Where a pump's brass head meets its aluminium crankcase, this ring surrounds each 15 mm plunger and lines the two up. From the joint, the crankcase has a 29 mm bore 12 mm deep, then a 25 mm bore; the head has a 29 mm bore 5 mm deep, then a 24 mm one. A 2.5 mm weep hole is centred 13.5 mm inside the crankcase and must stay open. The ring holds a low-pressure lip seal, 20 mm outside and 4 mm long, facing the head, and must keep inlet water out of the joint. A lantern ring, 24 mm across, presses on its head end with 7 kN from the water seal. With three per pump, 12,000 are needed yearly.

The ring fills both 29 mm bores from shoulder to shoulder, 17 mm long. At 28.95 mm across it centres the head without separate dowels. Its crankcase end stops 0.25 mm short of the weep hole's edge.

The 7 kN passes straight through it. On the lantern ring's side about 117 mm² touches, which makes 60 MPa. On the aluminium shoulder about 149 mm² brings it down to 47 MPa. Free-cutting brass carries that, resists the water and turns quickly at 12,000 a year.

The lip seal's pocket opens toward the head, so the lantern ring closes it in. The 15.3 mm bore clears the plunger, which the ring must not guide. An O-ring groove, 2.6 mm into the head, stops water from creeping round the outside to the joint. Outside, bore and pocket are cut in one chucking, so the seal sits true to the bores.

CAD program (FreeCAD, mm):

```python
"""Seal retainer. It centres the head on the crankcase, and is clamped between the two."""

import FreeCAD as App
import Part
from FreeCAD import Vector

PLAY = 0.05
RETAINER_D = 29
RETAINER_L = 12
RETAINER_IN = 5
LOW_SEAL_D = 20
LOW_SEAL_L = 4
PACKING_BORE = 15.3


def turned(rows):
    """Revolves an outline of (diameter, height) rows about the Z axis."""
    points = [Vector(d / 2, 0, z) for d, z in rows]
    outline = Part.makePolygon(points + points[:1])
    return Part.Face(outline).revolve(Vector(0, 0, 0), Vector(0, 0, 1), 360)


RETAINER_GROOVE = 2.6

d, g, front, back = RETAINER_D - PLAY, RETAINER_GROOVE, RETAINER_IN, -RETAINER_L

result = turned([
    (PACKING_BORE, back), (d - 0.4, back), (d, back + 0.2),
    (d, g - 1.1), (26.6, g - 1.1), (26.6, g + 1.1), (d, g + 1.1),
    (d, front - 0.3), (d - 0.6, front),
    (LOW_SEAL_D + 0.6, front), (LOW_SEAL_D, front - 0.8),
    (LOW_SEAL_D, front - LOW_SEAL_L), (PACKING_BORE, front - LOW_SEAL_L),
])
Part.show(result)
```
